The front of a sliding machine window needs a visible frame that holds a clear pane on its sides and lower edge. With x from the window's middle and z from the sill, the front is an arc of 4,690 mm radius that stands upright at z = 0. Side sheets to weld to, whose front edges follow the arc, are 925 mm apart inside, a bottom sheet lies at z = 2, and a separate cap covers everything above z = 717. The 4 mm pane is 872 mm wide, starts at z = 62 and is taped on from behind with 12 mm wide tape. A handle sits at z = 41 with two M4 screws 180 mm apart; hands pull it with up to 40 N. The window is lifted by hand with the help of two gas springs, 26 N each when extended, so mass counts. Yearly need: 120.

The pane has to go in from above before the cap closes the frame, so this piece is a U: a lower rail and two upright stiles, open at the top.

I cut it from 1.5 mm 5052 sheet, which bends and welds well. It weighs about 0.47 kg; steel of the same thickness would be near 1.4 kg, and the springs or the hand would have to lift the other 0.9 kg, about 9 N, as well.

The blank is 925 mm wide, to fit between the side sheets, and runs from z = 2 to 717. The opening is 848 mm wide and starts at z = 74. That leaves 12 mm of overlap on the pane's sides and lower edge, exactly the tape's width.

The lower rail is 72 mm high and has room for the handle's two 4.5 mm holes. The sheet isn't rolled: at 4,690 mm radius it bends with only 70,000 × 1.5 / (2 × 4,690) = 11 MPa, far below its yield of about 190 MPa, so rolls set to the arc would let it spring back flat. It is cut flat and clamped flush with the curved front edges of the side sheets, and the welds hold it to the arc.

The model, in CadQuery:

```python
"""Wide window face."""

import math
import cadquery as cq

CLEAR = {2: 2.4, 2.5: 2.9, 3: 3.4, 4: 4.5, 5: 5.5, 6: 6.6}
HEIGHT = 790
NOSE_Y, NOSE_R = 8, 4690  # the front is an arc that stands upright on the sill
SASH_WIDE = 928
SASH_BACK = 100
SASH_T, SASH_LOW, SASH_TOP, SASH_STILE, SASH_RAIL, SASH_BAND = 1.5, 2, 787, 40, 72, 70
SASH_SPLIT = SASH_TOP - SASH_BAND
HANDLE_Z = 41
HANDLE_SCREWS = 180


def nose(z, inset=0):
    """The point (y, z) on the front's arc at height z, or inset square behind it."""
    lean = math.asin(z / NOSE_R)
    depth = NOSE_R - inset
    return (NOSE_Y + NOSE_R - depth * math.cos(lean), depth * math.sin(lean))


def rolled(low, high, t, width):
    """Sheet bent to the front's arc, with square edges."""
    middle = (low + high) / 2
    return (
        cq.Workplane("YZ")
        .moveTo(*nose(low))
        .threePointArc(nose(middle), nose(high))
        .lineTo(*nose(high, t))
        .threePointArc(nose(middle, t), nose(low, t))
        .close()
        .extrude(width / 2, both=True)
    )


def sash_face(wide):
    sheet = rolled(SASH_LOW, SASH_SPLIT, SASH_T, wide - 2 * SASH_T)

    bottom = SASH_LOW + SASH_RAIL
    opening = (
        cq.Workplane("XZ")
        .center(0, (bottom + HEIGHT) / 2)
        .rect(wide - 2 * SASH_STILE, HEIGHT - bottom)
        .extrude(-SASH_BACK)
        .edges("|Y")
        .fillet(3)
    )

    lean = math.asin(HANDLE_Z / NOSE_R)
    handle = cq.Plane(
        origin=(0, *nose(HANDLE_Z)),
        xDir=(1, 0, 0),
        normal=(0, math.cos(lean), -math.sin(lean)),
    )
    screws = (
        cq.Workplane(handle)
        .pushPoints([(-HANDLE_SCREWS / 2, 0), (HANDLE_SCREWS / 2, 0)])
        .circle(CLEAR[4] / 2)
        .extrude(2 * SASH_T, both=True)
    )
    return sheet.cut(opening).cut(screws)


result = sash_face(SASH_WIDE)
```
